This circuit board is also the frame of a small indoor quadcopter. Datum: centre of its underside, +y forward, mm.

Two shells clamp it along its edge. It fills their rim from y -15.8 to 16.5, 20.2 wide at the waist; their arms narrow to about 4 near the motors. Four motors, 6 diameter, pass through at x, y ±19.5 and are located elsewhere. Two 0.4 leads, 1 apart, rise beside each can, 3.3 inboard of its axis. Outboard of each motor stands a spring loop, inner face 4.75 from the axis, window 4 wide, which should catch the board.

Screws, 1 diameter, pass at (±11.5, 11.5) and (±13.2, -13.6). The camera, 6.4 wide, reaches back to y 14.65. Cell leads, 0.8, land at (±5.6, 14.6); the aerial, 0.5, at (9, 8.4). The charging plug needs a tongue 3.4 wide, 0.8 thick and 4 long behind the tail.

Each arm carries 0.8 A. We need 100,000 a year.

The plug settles the thickness: 0.8 mm FR4 all over, so that the tongue is part of the board. It is 4.4 long, with both edges of its tip bevelled at 30° to enter the plug. Copper carries the motors' current, so no wires run along the arms. The outline is routed, with corners of 0.5 radius.

Each arm ends in a ring with a 6.4 bore, 0.2 clear of the can all round, because the motor is located elsewhere. A notch 1.8 wide on the ring's inboard side passes the two leads, which span 1.4. Outboard, a tab reaches 5.0 from the axis. That is 0.25 past the loop's inner face, so the loop springs over it and keeps the board from coming off during soldering.

A notch 7.6 wide, cut back to y 14.55, clears the camera by 0.1 behind and 0.6 on each side. The screw holes are 1.3, and the wire holes 0.1 larger than their wires.

The model, in build123d:

```python
"""Frame board."""

import math
from functools import cache
from build123d import *

HALF_SPAN = 19.5  # centre to rotor axis, along x and along y
CORNERS = {"front right": (1, 1), "rear left": (-1, -1), "front left": (-1, 1), "rear right": (1, -1)}
BOARD_T = 0.8
TAIL = [(0, -15.8), (6.3, -15.5), (9.5, -13.9)]  # in plan: middle, corner, and on into the arm
FRONT_ARM = [((8, 1.5), (6.3, 17.2), 9, 17.7, 5.6, 0.1), ((10.1, 4.5), (8.3, 16.5), 11.6, 17.5, 5.7, 0.1),
             ((12.1, 8.2), (10.3, 16), 14.6, 16.2, 6, 0.1), ((14.3, 11.3), (12.6, 16.4), 17.9, 14.7, 6.4, 0.1),
             ((16.4, 13.6), (14.5, 17.5), 21, 13.9, 6.7, 0.09), ((18.3, 15.2), (15.7, 18.5), 23.6, 13.5, 6.8, 0.09),
             ((19.8, 16.4), (16.7, 19.6), 25.6, 13.4, 6.8, 0.09)]
REAR_ARM = [((8.2, -3.2), (6, -14.3), 9.6, 17.8, 6.4, 0.13), ((10.1, -5.9), (8, -14.8), 12.2, 17.7, 6.5, 0.13),
            ((11.9, -9.1), (10.2, -15), 15, 16, 6.7, 0.11), ((14.7, -12.5), (12.6, -16), 18.9, 14.4, 6.9, 0.09),
            ((16.6, -14.1), (14.3, -17.3), 21.5, 13.8, 6.9, 0.09), ((18.4, -15.3), (15.5, -18.4), 23.7, 13.5, 6.9, 0.09),
            ((19.8, -16.4), (16.6, -19.6), 25.6, 13.4, 6.9, 0.09)]
POD_R = 4.3
BORE_D = 6.4
TAB_W, TAB_ROOT_W, TAB_R = 3.1, 4, 5
GROOVE_W = 1.8
RING_NOTCH_X = -4.3
SCREWS = [(side * x, y) for x, y in ((11.5, 11.5), (13.2, -13.6)) for side in (1, -1)]
CLEARANCE_D = 1.3
TONGUE_W, TONGUE_Y = 3.4, -20.2  # the charging lead's plug fits this tongue
TONGUE_BEVEL, TONGUE_BEVEL_L = 30, 0.4
CAMERA_NOTCH_W, CAMERA_NOTCH_Y, ROUTER_R = 7.6, 14.55, 0.5
CELL_LEAD_HOLE_D = 0.9
CELL_LEAD_AT = (5.6, 14.6)
AERIAL_HOLE_D = 0.6
AERIAL_AT = (9, 8.4)
PODS = {name: Location((x * HALF_SPAN, y * HALF_SPAN, 0), (0, 0, math.degrees(math.atan2(y, x)))) for name, (x, y) in CORNERS.items()}


def tan(degrees):
    return math.tan(math.radians(degrees))


def lead_holes():
    """Where the cell's leads and the aerial are soldered: x, y and diameter."""
    return [*((side * CELL_LEAD_AT[0], CELL_LEAD_AT[1], CELL_LEAD_HOLE_D) for side in (1, -1)), (*AERIAL_AT, AERIAL_HOLE_D)]


@cache
def board_outline():
    front, rear = FRONT_ARM[1:], REAR_ARM[1:]
    with BuildSketch() as tab:
        Polygon((0, -TAB_ROOT_W / 2), (TAB_R, -TAB_W / 2), (TAB_R, TAB_W / 2), (0, TAB_ROOT_W / 2), align=None)
        Circle(TAB_R, mode=Mode.INTERSECT)
    with BuildSketch() as bore:
        Circle(BORE_D / 2)
        with Locations((RING_NOTCH_X + 1, 0)):
            RectangleRounded(2, GROOVE_W, ROUTER_R)
    with BuildSketch() as outline:
        with BuildLine():
            for arm in (front, rear):
                Spline(*(row[0] for row in arm))
                Spline(*(row[1] for row in arm))
                Line(arm[-1][0], arm[-1][1])
            Line(front[0][0], rear[0][0])
            Polyline(front[0][1], (CAMERA_NOTCH_W / 2, front[0][1][1]), (CAMERA_NOTCH_W / 2, CAMERA_NOTCH_Y), (0, CAMERA_NOTCH_Y),
                     (0, TONGUE_Y), (TONGUE_W / 2, TONGUE_Y), (TONGUE_W / 2, TAIL[0][1]), TAIL[1], rear[0][1])
        make_face()
        mirror(about=Plane.YZ)
        with Locations(*PODS.values()):
            Circle(POD_R)
            add(tab.sketch)
        fillet(outline.vertices(), ROUTER_R)
        with Locations(*PODS.values()):
            add(bore.sketch, mode=Mode.SUBTRACT)
    return outline.sketch


outline = board_outline()
with BuildPart() as board:
    extrude(outline, amount=BOARD_T, dir=(0, 0, 1))
    with BuildSketch(Plane.YZ):
        for z, way in ((0, 1), (BOARD_T, -1)):
            Polygon((TONGUE_Y, z), (TONGUE_Y + TONGUE_BEVEL_L, z), (TONGUE_Y, z + way * TONGUE_BEVEL_L * tan(TONGUE_BEVEL)), align=None)
    extrude(amount=TONGUE_W, both=True, mode=Mode.SUBTRACT)
    for x, y, diameter in [*lead_holes(), *((x, y, CLEARANCE_D) for x, y in SCREWS)]:
        with Locations((x, y)):
            Hole(diameter / 2)

result = board.part
```
